- Guides a microscope's stage 6 mm each way in X and Y, and its optics 2 mm each way in Z, without play. Dry rooms; 200 a year.
- Datum: optical axis at the underside.
- Base: M3 screws at (−18, −30), (−60, 20), (30, 18), (−20, 60).
- Sample plate: z = 65.1, six M3 screws 23 mm out, 6.5 mm off centre.
- Optics: 28 mm tube with a 90° wedge, apex 21 mm out toward (−x, +y); M3 clamp screw at z = 31.1.
- Lamp upright: z = 66.9, two M3 screws 54 mm out on that diagonal, 40 mm apart.
- Three drives, within 120 mm of the axis: M3 bolt and nut, 28.8 mm gear, stepper with M4 holes 35 mm apart, shaft 8 mm off their line and 20.25 mm from the bolt. Nut force 40 N: up to 32 N from a rubber ring pulling down, and 8 N from the hinges. A nut step is 61 nm; the stage may move 150 nm.

Travel without play means bending, so guides and frame are one PLA print. It stands upright, and every hinge is two level 0.3 mm layers with the beads across the bend line, from one side of the hinge to the other, so that the bonds between beads don't carry the bending.

Hinges are 0.6 x 2.5 mm. On 60 mm legs, 6 mm of travel strains them 0.6 x 0.1 / 5 = 1.2%, about 42 MPa against a yield near 50. Two of the four legs carry 34 mm levers, so a nut step gives 61 x 60/34 = 108 nm at most. Two 21 mm links, 30 mm apart in height, keep the optics upright; the lower one runs on to its own drive, which leans 25° to follow the lever's end.

Each nut sits in a column inside an oval housing. The roof takes the bolt's thrust and stops the column going up. Roofs are bridged and tunnels gabled at 45°, because support in there could not be removed. The motors stand on lugs with M4 inserts.

CAD program (CadQuery, mm):

```python
"""Main body."""

import cadquery as cq
from math import atan2, cos, degrees, hypot, radians, sin


def pos(x, y, z=0):
    return cq.Location((x, y, z))


def about_x(angle):
    return cq.Location((0, 0, 0), (1, 0, 0), angle)


def about_z(angle):
    return cq.Location((0, 0, 0), (0, 0, 1), angle)


BODY_Z, LAYER = 75, 0.3
LAYER_STEP = 0.05  # what the layers of a slanted seat stand proud by
HINGE_T, HINGE_L, STAGE_HINGE_W, CRANK_HINGE_W = 0.6, 2.5, 10, 6
HINGE_GAP = 1.5  # between a post and its blocks; the rest of the hinge lies in an undercut
LEG_H, POST, BRIDGE_W, RUNG_PITCH = 60, 4, 12, 10
LADDER_FOOT, WEB_FOOT = 7.5, 22
STAGE_R, STAGE_FLAT, STAGE_T, STAGE_HOLE = 28, 15, 5.1, 40
LEG_R, PIVOT_R = STAGE_R + HINGE_L, STAGE_R + HINGE_L / 2
LEVER, LEVER_W, LEVER_H = 34, 10, 6
NUT_R = PIVOT_R + LEVER
STAGE_TRAVEL = 6  # each way
STAGE_GIVE, FOCUS_GIVE = 1.05, 1.02  # the hinges give, so a nut goes further than its lever's ratio asks
NUT_TRAVEL = STAGE_TRAVEL * LEVER / LEG_H * STAGE_GIVE
WALLS = [  # corners (x, y, height) of the fixed walls on one side of the diagonal
    [(-63, -12, 14), (-19.5, -22, 23), (-10, -24, 23), (10, -24, 15), (19, -24, 15), (24, -19, 15)],
    [(-19.5, -22, 23), (-23, -10, 23), (-24, 13, 22), (-34, 23, 22)],
    [(-60, 12, 14.5), (-42, 26, 20)],
]
SIDE_LUG, REAR_LUG, LUG_T = (-18, -30), (-60, 20), 2.1
CARRIAGE_Y, CARRIAGE_H, LINK, LINK_W = 23, 45, 21, 10
LINK_ZS = (9, 39)
ANCHOR_Y = CARRIAGE_Y + LINK + HINGE_L
FOCUS_TILT, FOCUS_DROP, BEAM_W, BEAM_H, ANCHOR_W = 25, 5, 8, 14, 24
KEY_SLANT = 22  # of the ball-end key that reaches the clamp screw past the focus drive
FOCUS_LEVER = LINK_ZS[0] / sin(radians(FOCUS_TILT))
FOCUS_NUT_Y = ANCHOR_Y - HINGE_L / 2 + FOCUS_LEVER * cos(radians(FOCUS_TILT))
FOCUS_TRAVEL = 2  # each way
FOCUS_NUT_TRAVEL = FOCUS_TRAVEL * FOCUS_LEVER / LINK * FOCUS_GIVE
PLATFORM_Z, PLATFORM_Y, PLATFORM_SCREWS = 66.9, 36.5, [(-20, 54), (20, 54)]
HOUSING_W, HOUSING_D, HOUSING_H = 26, 19.5, 31.5
ROOM, CEILING_Z, CEILING_W = [(5, -8), (11, -3), (11, 3), (5, 8)], 28.5, 11
COLUMN_W, COLUMN_NECK, NUT_Z, HOOK_Z = 10, 12, 19.2, 17
OVERRUN = 0.25  # from the end of a column's travel to its stop
BAND_CORD = 1.7
BAND_R = 2.5
LUG_D = 9
INSERT_L = 6
MODULE = 1.125
GEAR_TEETH = 24
PINION_TEETH = 12
GEAR_CENTRES = MODULE * (GEAR_TEETH + PINION_TEETH) / 2
WASHER_T = 0.5
HEAD_SEAT = 6
GEAR_Z = HOUSING_H + 2 * WASHER_T
MOTOR_Z = 45.6
SHAFT_OFFSET = 8
EAR_PITCH = 35
MOTOR_SCREWS = [(s * EAR_PITCH / 2, GEAR_CENTRES - SHAFT_OFFSET) for s in (-1, 1)]
M3_CLEAR = 3.4
NUT_AF = 5.5
NUT_H = 2.4
RISER_Z = BODY_Z + LEG_H + STAGE_T
RISER_H = 11
RISER_SCREWS = [about_z(a) * pos(6.5 * s, -23) for a, s in ((0, -1), (0, 1), (90, -1), (90, 1), (180, -1), (270, 1))]
RISER_NUT_Z = LEG_H + 1.2
PARFOCAL = 45
SHOULDER_Z = RISER_Z + RISER_H - PARFOCAL
TUBE_D = 28
WEDGE_Y = 18
DIAGONAL = about_z(45)
SYMMETRY = (1, 1, 0)  # normal of the mirror plane
COLUMN_FEET = [about_z(90) * pos(0, NUT_R), pos(0, NUT_R), DIAGONAL * pos(0, FOCUS_NUT_Y)]  # X, Y, focus
LEANS = [cq.Location(), cq.Location(), about_x(-FOCUS_TILT) * pos(0, 0, -FOCUS_DROP)]
TRAVELS = [NUT_TRAVEL, NUT_TRAVEL, FOCUS_NUT_TRAVEL]
ACTUATORS = [foot * lean for foot, lean in zip(COLUMN_FEET, LEANS)]
HOUSINGS = [*ACTUATORS[:2], ACTUATORS[2] * pos(0, 0, -LAYER_STEP)]
YZ, XZ = cq.Plane.named("YZ").location, cq.Plane.named("XZ").location


def span(width):
    return -width / 2, width / 2


def put(body, place):
    """An independent copy of a body at a place."""
    return cq.Workplane(obj=body.val().copy().moved(place))


def group(bodies):
    """Several bodies on one workplane, to be joined or cut in one go."""
    return cq.Workplane().newObject([body.val() for body in bodies])


def block(xs, ys, zs):
    """A box between two values on each axis."""
    centre = tuple(sum(v) / 2 for v in (xs, ys, zs))
    return cq.Workplane("XY", origin=centre).box(*(abs(b - a) for a, b in (xs, ys, zs)))


def pegs(spots, d, zs):
    """Upright cylinders between two heights."""
    part = cq.Workplane()
    for x, y in spots:
        part = part.union(cq.Workplane("XY", origin=(x, y, zs[0])).circle(d / 2).extrude(zs[1] - zs[0]))
    return part


def prism(points, zs, at=cq.Location()):
    return cq.Workplane(cq.Plane(at)).workplane(offset=zs[0]).polyline(points).close().extrude(zs[1] - zs[0])


def rib(points, xs, at=cq.Location()):
    """A side view (y, z) extruded between two values of x."""
    return prism(points, xs, at * YZ)


def mirrored(points):
    """A whole outline from its right half."""
    return [*points, *((-x, y) for x, y in reversed(points))]


def spot(place):
    return place.toTuple()[0][:2]


def slot(middle, end, width, z):
    """A slot at a height, from its middle and the centre of one end."""
    dx, dy = end[0] - middle[0], end[1] - middle[1]
    length = 2 * hypot(dx, dy) + width
    return cq.Workplane("XY", origin=(*middle, z)).slot2D(length, width, degrees(atan2(dy, dx)))


def flat_face(points, normal):
    """The convex face round points that lie in one plane."""
    corners = [max(points, key=lambda p: (p - points[0]).Length)]
    while len(corners) == 1 or corners[-1] != corners[0]:
        last = corners[-1]
        ahead = [
            q for q in points
            if q != last and all((q - last).cross(p - last).dot(normal) > -1e-6 for p in points)
        ]
        corners.append(max(ahead, key=lambda q: (q - last).Length))
    return cq.Face.makeFromWires(cq.Wire.makePolygon(corners[1:], close=True))


def hull(points):
    """The convex solid round some points."""
    points = [cq.Vector(*p) for p in points]
    faces = {}
    for i, a in enumerate(points):
        for j, b in enumerate(points[:i]):
            for c in points[:j]:
                normal = (b - a).cross(c - a)
                if normal.Length < 1e-6:
                    continue
                normal = normal.normalized()
                heights = [(p - a).dot(normal) for p in points]
                if max(heights) > 1e-6:
                    if min(heights) < -1e-6:
                        continue
                    normal = normal * -1
                flat = tuple(k for k, h in enumerate(heights) if abs(h) < 1e-6)
                if flat not in faces:
                    faces[flat] = flat_face([points[k] for k in flat], normal)
    return cq.Workplane(obj=cq.Solid.makeSolid(cq.Shell.makeShell(list(faces.values()))))


def tunnel(width, ys, zs):
    """A passage along y under a 45 degree gable, which needs no support."""
    gable = [(-width / 2, zs[0]), (width / 2, zs[0]), (width / 2, zs[1]), (0, zs[1] + width / 2), (-width / 2, zs[1])]
    return prism(gable, (-ys[1], -ys[0]), XZ)


def roof_steps(width, z, at=cq.Location()):
    """A slot and a square, one layer each, on which a roof is bridged round its screw hole"""
    steps = cq.Workplane()
    for w, layers in ((width, 1), (M3_CLEAR, 2)):
        steps = steps.union(prism(mirrored([(w / 2, y) for y in span(M3_CLEAR)]), (z, z + layers * LAYER), at))
    return steps


def nut_slot(reach):
    """The outline of a trap that an M3 nut slides into from +y."""
    return mirrored([(0.1, -3.3), (NUT_AF / 2 + 0.1, -1.7), (NUT_AF / 2 + 0.1, reach)])


def stage():
    heights = LEG_H, LEG_H + STAGE_T
    flat = STAGE_FLAT / 2
    part = (
        prism(mirrored([(flat, -STAGE_R), (STAGE_R, -flat), (STAGE_R, flat), (flat, STAGE_R)]), heights)
        .cut(pegs([(0, 0)], STAGE_HOLE, heights))
        .cut(pegs([spot(place) for place in RISER_SCREWS], M3_CLEAR, heights))
    )
    for place in RISER_SCREWS:  # the nuts slide in from the hole
        part = part.cut(prism(nut_slot(8), (RISER_NUT_Z - 0.3, RISER_NUT_Z + NUT_H), place))
        part = part.cut(roof_steps(NUT_AF + 0.2, RISER_NUT_Z + NUT_H, place))
    return part


def undercut(at, width):
    """Frees a hinge that lies along y over its whole length"""
    return rib(mirrored([(HINGE_L / 2, 0), (HINGE_L / 2, HINGE_T + 0.3), (0.3, HINGE_T + HINGE_L / 2)]), span(width), at)


def leg(foot, driven):
    """Two posts hinged to a block below and a bridge above: a ladder, or a bell crank with its lever."""
    inner, side = BRIDGE_W / 2 + HINGE_GAP, (BRIDGE_W + HINGE_L) / 2
    rows = [(0, CRANK_HINGE_W), (foot - CRANK_HINGE_W, foot)] if driven else [(0, POST)]
    part = cq.Workplane()
    for s in (-1, 1):
        post = [(LEG_R, 0), (LEG_R + foot, 0), (LEG_R + POST, LEG_H + HINGE_T), (LEG_R, LEG_H + HINGE_T)]
        part = (
            part.union(rib(post, (s * inner, s * (inner + POST))))
            .cut(undercut(pos(s * side, LEG_R) * about_z(90), 2 * foot))
            .cut(undercut(pos(s * side, LEG_R, LEG_H + HINGE_T) * about_x(180) * about_z(90), 2 * foot))
        )
    part = (
        part.union(block(span(BRIDGE_W), (LEG_R, LEG_R + foot), (0, LEVER_H if driven else POST)))
        .union(block(span(BRIDGE_W), (LEG_R, LEG_R + POST + 0.5), (LEG_H, LEG_H + STAGE_T)))
        .union(block(span(BRIDGE_W), (STAGE_R - 4, STAGE_R), (0, POST)))
    )
    for w, z in ((BRIDGE_W, 0), (STAGE_HINGE_W, LEG_H)):  # hinges to the frame and to the stage
        part = part.union(block(span(w), (STAGE_R, LEG_R), (z, z + HINGE_T)))
    for ys, z in (((0, POST), LEG_H), *((row, 0) for row in rows)):  # sideways hinges
        part = part.union(block(span(2 * side + HINGE_L), [LEG_R + y for y in ys], (z, z + HINGE_T)))
    if driven:
        end = NUT_R - HINGE_L / 2
        lever = [(LEG_R, 0), (end, 0), (end, HINGE_T), (end - LEVER_H, LEVER_H), (LEG_R, LEVER_H)]
        part = part.union(rib(lever, span(LEVER_W)))
    else:
        rung = mirrored([(inner - 2, -0.8), (inner, -1.2), (inner, 1.2), (inner - 2, 0.8)])  # flared at its roots
        for z in range(RUNG_PITCH, LEG_H, RUNG_PITCH):
            part = part.union(prism(rung, (z - 1, z - 1 + HINGE_T), pos(0, LEG_R + 1.5)))
    return part


def housing(brace):
    """An actuator's shell with its two motor lugs, before it is hollowed."""
    part = (
        cq.Workplane("XY", origin=(0, 0, -2))
        .slot2D(HOUSING_W, HOUSING_D)
        .extrude(HOUSING_H + 2)
        .faces(">Z")
        .edges()
        .fillet(1.2)
    )
    for x, y in MOTOR_SCREWS:
        inward = cq.Vector(-x, -y, 0).normalized()
        lug = slot((x + inward.x * 3, y + inward.y * 3), (x, y), LUG_D, MOTOR_Z - 12)
        slant = inward * 14 + cq.Vector(0, 0, -brace)
        strut = cq.Solid.extrudeLinear(cq.Face.makeFromWires(lug.val()), slant)
        part = part.union(lug.extrude(9)).union(cq.Workplane(obj=strut))
    return part.union(pegs(MOTOR_SCREWS, LUG_D, (MOTOR_Z - 3, MOTOR_Z)))


def housing_room():
    """Room for column, screw, nut, gear and motor screws."""
    ceiling = [(x, y, CEILING_Z) for x in span(CEILING_W) for y in span(15)]
    return (
        hull([(x, y, z) for x, y in mirrored(ROOM) for z in (-2, CEILING_Z - CEILING_W / 2)] + ceiling)
        .union(pegs([(0, 0)], M3_CLEAR, (0, HOUSING_H)))
        .union(pegs([(0, 0)], MODULE * GEAR_TEETH + 4.5, (HOUSING_H, PLATFORM_Z + 20)))
        .union(block(span(NUT_AF + 1), (0, HOUSING_D), (NUT_Z - 0.6, CEILING_Z)))  # the nut goes in here
        .union(pegs(MOTOR_SCREWS, 5, (MOTOR_Z - INSERT_L - 1, MOTOR_Z)))
    )


def stage_housing_openings():
    """The way in for the lever, the steps in the level roof, and the motor screws' holes, which open under the lugs."""
    part = (
        tunnel(LEVER_W + 1.6, (-HOUSING_D / 2 - 1, 0), (0, COLUMN_NECK))
        .union(roof_steps(CEILING_W, CEILING_Z))
        .union(pegs(MOTOR_SCREWS, 4.2, (MOTOR_Z - 20, MOTOR_Z)))
    )
    for x, y in MOTOR_SCREWS:
        part = part.union(slot((x * 1.1, y * 1.1), (x, y), 4.2, MOTOR_Z - 13).extrude(-7))
    return part


def column(lean, travel, hinge_width):
    """The nut column on its hinge, with two hooks for the band; it stops against the ceiling. Inside the housing"""
    half, seat = COLUMN_W / 2, BAND_R - BAND_CORD / 2
    hook = [(half, COLUMN_NECK), (8.4, COLUMN_NECK + 3.4), (8.4, HOOK_Z + 3.5), (7.3, HOOK_Z + 3.5), (7.3, HOOK_Z), (half, HOOK_Z)]
    head = (
        block(span(COLUMN_W), span(COLUMN_W), (COLUMN_NECK, CEILING_Z - travel - OVERRUN))
        .union(prism(mirrored(hook), span(2 * seat), XZ))
        .union(cq.Workplane("YZ", origin=(0, 0, HOOK_Z)).circle(seat).extrude(7.3, both=True))
    )
    trap = (
        prism(nut_slot(half), (NUT_Z - 0.3, NUT_Z + NUT_H + LAYER_STEP))
        .union(roof_steps(NUT_AF + 0.2, NUT_Z + NUT_H + LAYER_STEP))
        .union(pegs([(0, 0)], M3_CLEAR, (GEAR_Z + HEAD_SEAT - 26 - travel, HOUSING_H)))
    )
    neck = [(lean * pos(x, y, COLUMN_NECK)).toTuple()[0] for x in span(COLUMN_W) for y in span(COLUMN_W)]
    root = [(x, y, z) for x in span(hinge_width) for y in (HINGE_L / 2, half) for z in (0, 2 * HINGE_T)]
    return (
        put(head, lean)
        .union(hull(neck + root))
        .union(block(span(hinge_width), span(HINGE_L), (0, HINGE_T)))
        .cut(put(trap, lean))
    )


def platform_outline(points):
    """A whole outline from its right half, rounded except at its front corners."""
    points = mirrored(points)
    return cq.Sketch().polygon([*points, points[0]]).vertices("not <Y").fillet(4)


def platform():
    """The tower that anchors the focus links and carries the dovetail."""
    foot = [(9.6, PLATFORM_Y), (16, 40), (16, 56), (9, 64)]
    top = [(9.6, PLATFORM_Y), (25, 52), (25, 57), (19, 63)]
    part = (
        cq.Workplane("XY").placeSketch(platform_outline(foot)).extrude(22)
        .union(
            cq.Workplane("XY", origin=(0, 0, 22))
            .placeSketch(platform_outline(foot), platform_outline(top).moved(pos(0, 0, CARRIAGE_H - 22)))
            .loft(ruled=True)
        )
        .union(
            cq.Workplane("XY", origin=(0, 0, CARRIAGE_H))
            .placeSketch(platform_outline(top))
            .extrude(PLATFORM_Z - CARRIAGE_H)
        )
    )
    cheek = [(56, CARRIAGE_H), (60, CARRIAGE_H), (66, CARRIAGE_H + 6), (66, PLATFORM_Z - 4), (62, PLATFORM_Z - 1), (56, PLATFORM_Z - 1)]
    for s in (-1, 1):  # cheeks beside the focus gear
        part = part.union(rib(cheek, (17 * s, 22 * s)))
    return part.cut(pegs(PLATFORM_SCREWS, 4, (PLATFORM_Z - INSERT_L - 2, PLATFORM_Z)))


def focus_room():
    """Room for the links, the focus lever and the key of the clamp screw"""
    socket = pos(0, CARRIAGE_Y + 2.5, SHOULDER_Z - BODY_Z) * about_z(-KEY_SLANT)
    return (
        tunnel(LINK_W + 4, (0, ANCHOR_Y), (0, CARRIAGE_H + 2))
        .union(tunnel(ANCHOR_W + 2, (ANCHOR_Y - HINGE_L - 4.2, ANCHOR_Y), (0, BEAM_H + 1)))
        .union(tunnel(BEAM_W + 1.4, (0, FOCUS_NUT_Y + 2), (0, BEAM_H + 2)))
        .union(block(span(20), (0, CARRIAGE_Y - 1), (0, LUG_T)))
        .union(block(span(BEAM_W + 1.4), (0, FOCUS_NUT_Y + HOUSING_D), (0, LUG_T)))
        .union(tunnel(7.5, (0, 75), [SHOULDER_Z - BODY_Z + z for z in (-3.75, 2)]))  # the screw and its washer go in straight
        .union(prism([(-2.25, -3.75), (2.25, -3.75), (2.25, 3.75), (-2.25, 8.25)], (-45, 0), socket * XZ))
    )


def focus_linkage():
    """The carriage with its V seat, on two equal links; the lower one runs on to the focus column."""
    front, back, end = CARRIAGE_Y + HINGE_L, ANCHOR_Y - HINGE_L, FOCUS_NUT_Y - HINGE_L / 2
    low, high = LINK_ZS
    carriage = mirrored([(2.5, WEDGE_Y + 0.5), (7, WEDGE_Y - 4), (9, WEDGE_Y - 4), (9, WEDGE_Y), (5, CARRIAGE_Y)])
    # slot for coarse focus
    coarse = cq.Workplane("XZ", origin=(0, 0, SHOULDER_Z - BODY_Z)).slot2D(4 + M3_CLEAR, M3_CLEAR, 90).extrude(-CARRIAGE_Y)
    part = (
        prism(carriage, (0, CARRIAGE_H))
        .cut(coarse)
        .union(block(span(LINK_W), (front, back), (high, CARRIAGE_H)))
        .union(block(span(LINK_W), (front, back), (0, BEAM_H)))
        .union(rib([(back - 2.5, 0), (back, 0), (back, BEAM_H), (back - 3, BEAM_H)], span(ANCHOR_W)))
        .union(rib([(back, 0), (end, 0), (end, HINGE_T), (end - BEAM_H, BEAM_H), (back, BEAM_H)], span(BEAM_W)))
        .union(block(span(LINK_W), (CARRIAGE_Y, front), (low, low + HINGE_T)))
    )
    for s in (-1, 1):  # hinges in pairs, which keep the carriage from turning
        part = part.union(block((s * 2.5, s * (LINK_W / 2 - 0.5)), (CARRIAGE_Y, ANCHOR_Y), (high, high + HINGE_T)))
        part = part.union(block((s * (BEAM_W / 2 + 0.7), s * ANCHOR_W / 2), (back, ANCHOR_Y), (low, low + HINGE_T)))
    return part


def frame_half():
    """Walls, floor and screw lugs on one side of the diagonal."""
    x, y = SIDE_LUG
    part = cq.Workplane()
    for wall in WALLS:
        for ends in zip(wall, wall[1:]):
            part = part.union(hull([(u + du, v + dv, z) for u, v, h in ends for du in span(2) for dv in span(2) for z in (0, h)]))
    floor = [(-24, 13), (-23, -10), (-19.5, -22), (-10, -24), (19, -24), (21.5, -21.5), (-18, 18)]
    return (
        part.cut(block((-48.5, -45.5), (18, 28), (0, LEVER_H + 0.6)))  # gap under the rear wall
        .union(pegs([(-21.5, -9)], 6, (0, 24)))
        .union(prism(floor, (0, LUG_T)))
        .union(prism([(1, -34.5), (4, -34.5), (4, -31), (1, -31)], (0, 12), DIAGONAL))  # rib on the front corner
        .union(rib([(y, 0), (y + 8, 0), (y + 8, 8), (y + 6, 8), (y, LUG_T)], (x - 4.5, x + 4.5)))
        .union(pegs([SIDE_LUG, REAR_LUG], 9, (0, LUG_T)))
        .union(prism([REAR_LUG, (-64, 18), (-61, 12), (-49, 20), (-58, 24)], (0, LUG_T)))
        .cut(pegs([SIDE_LUG, REAR_LUG], 6.5, (LUG_T, 10)))
        .cut(pegs([SIDE_LUG, REAR_LUG], M3_CLEAR, (0, LUG_T)))
    )


shells = [put(housing(brace), place) for place, brace in zip(HOUSINGS, (15, 15, 22))]
room, openings = housing_room(), stage_housing_openings()
frame = (
    frame_half()
    .mirror(SYMMETRY, union=True)
    .cut(pegs([(0, 0)], TUBE_D + 10, (0, LUG_T)))
    .union(group([put(platform(), DIAGONAL), *shells]))
    .cut(group([put(room, place) for place in HOUSINGS]))
    .cut(group([put(openings, place) for place in COLUMN_FEET[:2]]))
    .cut(put(focus_room(), DIAGONAL))
    .cut(block((-150, 150), (-150, 150), (-50, 0)))
)

crank, ladder = leg(WEB_FOOT, driven=True), leg(LADDER_FOOT, driven=False)
legs = [put(one, about_z(90 * k)) for k, one in enumerate((crank, crank, ladder, ladder))]
columns = [put(column(*rest), place) for place, *rest in zip(COLUMN_FEET, LEANS, TRAVELS, (LEVER_W, LEVER_W, BEAM_W))]

result = frame.union(group([stage(), *legs, put(focus_linkage(), DIAGONAL), *columns]))
```
